Three joints in each pair of locking pliers need a permanent pivot, so 300,000 are used a year. Each joins two parallel sheet walls, 2 mm thick and 7.4 mm apart, with a hardened steel piece 6.9 to 7 mm thick turning between them on a 5 mm hole; the holes in the walls can be pierced to suit. The worst joint carries 3.5 kN across the pivot, must still turn freely after it has been fastened, and may not bring the tool over 20 mm in thickness.

Setting a plain rivet would draw the walls together onto the moving piece. This one is therefore stepped. A 4.9 mm shank runs through the near wall and the gap, and a 4.2 mm tail passes through the far wall. The shoulder between them stands on the far wall's inner face, so the setting force can't close the gap. The walls are pierced 5 and 4.3 mm to match.

The shank has 0.1 mm of play in the moving piece's hole. Shear is highest at the tail: 3,500 / (2 × 13.9) = 126 MPa, with both walls sharing the load.

It is cold headed from 23MnB4 wire, barrel plated with nickel, and left soft so that the tail can be spun over. Both heads are domed, 7.6 mm across and 2 mm high, as shown after setting. Over the walls that makes 11.4 + 4 = 15.4 mm.

CAD program (FreeCAD, mm):

```python
"""Pivot rivet."""

import FreeCAD as App
import Part
from FreeCAD import Vector


HOLE_D = 5
RIVET_PLAY = 0.1
RIVET = (HOLE_D - RIVET_PLAY, 7.6, 2)  # shank, head diameter, head height
TAIL_HOLE_D = 4.3  # a pivot's shoulder stands on the far wall round this hole, so that setting it can't pinch the joint
PIVOT_TAIL_D = TAIL_HOLE_D - RIVET_PLAY
SHEET = 2
HANDLE_W = 11.4


def rivet_head(size):
    """A domed head, from its seat to the top, with its rim rounded."""
    _, head, height = size
    seat, top, dome = HANDLE_W / 2, HANDLE_W / 2 + height, 0.75 * height
    radius = (head ** 2 / 4 + dome ** 2) / (2 * dome)
    blank = Part.makeCylinder(head / 2, 2 * height, Vector(0, 0, seat))
    domed = blank.common(Part.makeSphere(radius, Vector(0, 0, top - radius)))
    rim = [e for e in domed.Edges if abs(e.CenterOfMass.z - (top - dome)) < 1e-3]
    return domed.makeFillet(0.5, rim)


def rivet_shank(size, tail_d):
    """The shank, from the far seat to the near one; a pivot's is stepped inside the far wall."""
    seat = HANDLE_W / 2
    tail = Part.makeCylinder(tail_d / 2, SHEET, Vector(0, 0, -seat))
    shank = Part.makeCylinder(size[0] / 2, HANDLE_W - SHEET, Vector(0, 0, SHEET - seat))
    return shank.fuse(tail)


size = RIVET
tail_d = PIVOT_TAIL_D

head = rivet_head(size)
far_head = head.mirror(Vector(0, 0, 0), Vector(0, 0, 1))
rivet = rivet_shank(size, tail_d).fuse(head).fuse(far_head).removeSplitter()

result = rivet
Part.show(result)
```
